Background: the tilt motor of a stabilised camera head sits in a round aluminium housing, with its driver board behind it. The back is open and needs closing.

- Housing opening: 41 mm bore with a 0.4 mm entry chamfer, 2.5 mm deep to a shoulder. Beyond it the bore is 39.4 mm.
- The board's outer face lies 4.3 mm inside the housing's back face.
- Leads arch over the board near the middle and stand about 1 mm proud of the back face.
- A 3 mm hole runs through the housing's side wall, its centre 3.5 mm inside the back face. A blade put through it must be able to lift this part off.
- It comes off for every service of the board and must go back on without damage.
- Dry air inside a sealed hull; the part swings with the head, so weight counts.
- Five a year.

Frequent removal rules out a press fit, and screws would need bosses where the board lies. The cap is a slip fit, 40.92 mm in the 41 mm bore, held by a little silicone that lets go when it is pried.

Its spigot is 2.5 mm long and stops at the shoulder. The pry hole starts 2 mm inside the face, so it uncovers the last 0.5 mm of the spigot's end, and a blade gets under it there.

The crown rises 3 mm and is 1.5 mm thick, which leaves 1.5 mm inside for leads that stand 1 mm proud. The flank slopes in to a 33 mm flat, so no sharp rim stands out to catch a lead. Walls of about 1.5 mm keep it light. It is turned from 6061-T6 bar: hollow and spigot first, then the crown in soft jaws, and anodised black.

CAD program (FreeCAD, mm):

```python
"""Tilt cap."""

import FreeCAD as App
import Part
from FreeCAD import Vector

CAP_SEAT_D = 41
CAP_SEAT_L = 2.5
TILT_CAP = (41, 33, 3)
CAP_WALL, CAP_PLAY = 1.5, 0.08


def half_section(points):
    """A closed outline of (radius, z), to be turned about z."""
    corners = [Vector(r, 0, z) for r, z in points]
    return Part.Face(Part.makePolygon(corners + corners[:1]))


def cap_outline(rim, crown, height):
    seat = (CAP_SEAT_D - CAP_PLAY) / 2
    spigot = [(seat - 0.3, -CAP_SEAT_L), (seat, 0.3 - CAP_SEAT_L)]
    if rim <= CAP_SEAT_D:
        return [*spigot, (seat, 0.5), (crown / 2, height)]
    return [(seat - 0.3, 0.2 - CAP_SEAT_L), (seat, 0.5 - CAP_SEAT_L), (seat, 0), (rim / 2, 0), (rim / 2, 1.5), (crown / 2, height)]


def cap_hollow(rim, crown, height):
    mouth, start = CAP_SEAT_D / 2 - CAP_WALL, cap_outline(rim, crown, height)[0][1]
    return [(mouth, start), (mouth, height / 3 - 1), (crown / 2 - 1, height - CAP_WALL)]


def motor_cap(rim, crown, height):
    outline, hollow = cap_outline(rim, crown, height), cap_hollow(rim, crown, height)
    section = half_section([*outline, (0, height), (0, height - CAP_WALL), *hollow[::-1]])
    return section.revolve(Vector(0, 0, 0), Vector(0, 0, 1), 360)


result = motor_cap(*TILT_CAP)
Part.show(result)
```
